The top housing of a remote camera head holds the pan drive and passes its load to a level beam. Measured from the pan axis and the drive's front face: the drive is 108 mm across, is fixed by six M4 threads on a 42 mm radius, sends a 64 mm flange out through the front, and needs about 70 mm behind for its board and leads. The beam is a 30 × 50 mm box that starts 76 mm from the axis, centred 24 mm behind the face, with cross holes for M6 at 92 and 122 mm. About 28 kg hangs from it, balanced under the axis. The motor's heat must get out. Twelve a year.

Load and heat both pass through this housing, so it is milled from a solid 6061-T6 block, from both ends, and painted.

The drive bolts against a 6 mm front wall with a 68 mm opening, which clears the turning flange by 2 mm and takes the heat. The drum is 138 mm across and 72 mm deep behind that face, with a 5 mm wall. Three inner lobes centre the drive with 0.25 mm of clearance and also hold the M3 threads for the rear cover.

A 42 mm wide bracket grows from the drum, with a 30.1 mm slot for the beam. The slot is open at the front, so a cutter reaches it, and its 7 mm floor supports the beam. The hanging load turns the beam with 28 × 9.81 × 0.107 = 29 N m. Over two bolts 30 mm apart that is about 1 kN each, borne by cheeks of 6 mm.

CAD program (CadQuery, mm):

```python
"""Pan can. About the pan drive."""

import cadquery as cq

PAN_DRIVE_Z = -310
DRIVE_D = 108
SHELL_FRONT = 6
HEAD_BEAM_X = (76, 312)
HEAD_BEAM_Z = PAN_DRIVE_Z - 24
CLEARANCE = {3: 3.4, 4: 4.5, 5: 5.5, 6: 6.6, 8: 9, 10: 11, 12: 13.5}
CORE = {3: 2.5, 4: 3.3, 5: 4.2, 6: 5, 8: 6.8, 10: 8.5, 12: 10.3, 16: 14}


def tapped(m, depth):
    """A blind tapped hole with its drill point, going up from the origin."""
    core = CORE[m]
    end = depth + 2 * (m - core)
    return (
        cq.Workplane("XZ")
        .polyline([(0, 0), (m / 2, 0), (m / 2, depth), (core / 2, depth), (core / 2, end), (0, end + 0.3 * core)])
        .close()
        .revolve(360, (0, 0), (0, 1))
        .val()
    )


HEAD_BEAM_BOLTS = (92, 122, 200)


def drive_room(r, start, corner, depth):
    """Across a shell: three lobes centre the drive and take the cover's screws."""
    lobes = (
        cq.Workplane("XY")
        .polarArray(DRIVE_D / 2 + 7.25, start, 360, 3)
        .circle(7)
        .extrude(-depth)
    )
    return (
        cq.Workplane("XY")
        .circle(r)
        .extrude(-depth)
        .cut(lobes)
        .edges("|Z")
        .filter(lambda e: e.Center().x < r - 4)
        .fillet(corner)
    )


def drive_seat(body):
    """The holes in a shell's front wall, against which a direct drive is screwed and sheds its heat."""
    return (
        body.copyWorkplane(cq.Workplane("XY", origin=(0, 0, SHELL_FRONT)))
        .hole(68, SHELL_FRONT)
        .polarArray(42, 0, 360, 6)
        .cskHole(CLEARANCE[4], 2 * 1.12 * 4, 90, depth=SHELL_FRONT)
    )


PAN_DEPTH = 72
PAN_R = 69

z = HEAD_BEAM_Z - PAN_DRIVE_Z

body = (
    cq.Workplane("XY", origin=(0, 0, SHELL_FRONT))
    .circle(PAN_R)
    .extrude(z - 32 - SHELL_FRONT)
    .moveTo(136 / 2, 0)
    .rect(136, 42)
    .extrude(z - 32 - SHELL_FRONT)
    .edges("|Z")
    .filter(lambda e: 60 < e.Center().x < PAN_R - 1)
    .fillet(8.2)
)
body = body.union(cq.Workplane("XY").circle(PAN_R).extrude(-PAN_DEPTH))
body = body.cut(drive_room(PAN_R - 5, 60, 8.2, PAN_DEPTH))
body = drive_seat(body)

beam_room = (
    cq.Workplane("XY", origin=(HEAD_BEAM_X[0] - 6.5, 0, z - 25))
    .box(150 - (HEAD_BEAM_X[0] - 6.5), 2 * 15.05, SHELL_FRONT - (z - 25), centered=(False, True, False))
    .edges("|Z")
    .fillet(6.2)
)
body = body.cut(beam_room)

beam_bolts = (
    cq.Workplane("XZ", origin=(0, 21, 0))
    .pushPoints([(x, z) for x in HEAD_BEAM_BOLTS[:2]])
    .circle(CLEARANCE[6] / 2)
    .extrude(42)
)
body = body.cut(beam_bolts)

cover_screw = tapped(3, 8)
cover_screws = (
    cq.Workplane("XY", origin=(0, 0, -PAN_DEPTH))
    .polarArray(62, 60, 360, 3)
    .eachpoint(lambda loc: cover_screw.moved(loc), useLocalCoordinates=True)
)

result = body.cut(cover_screws)
```
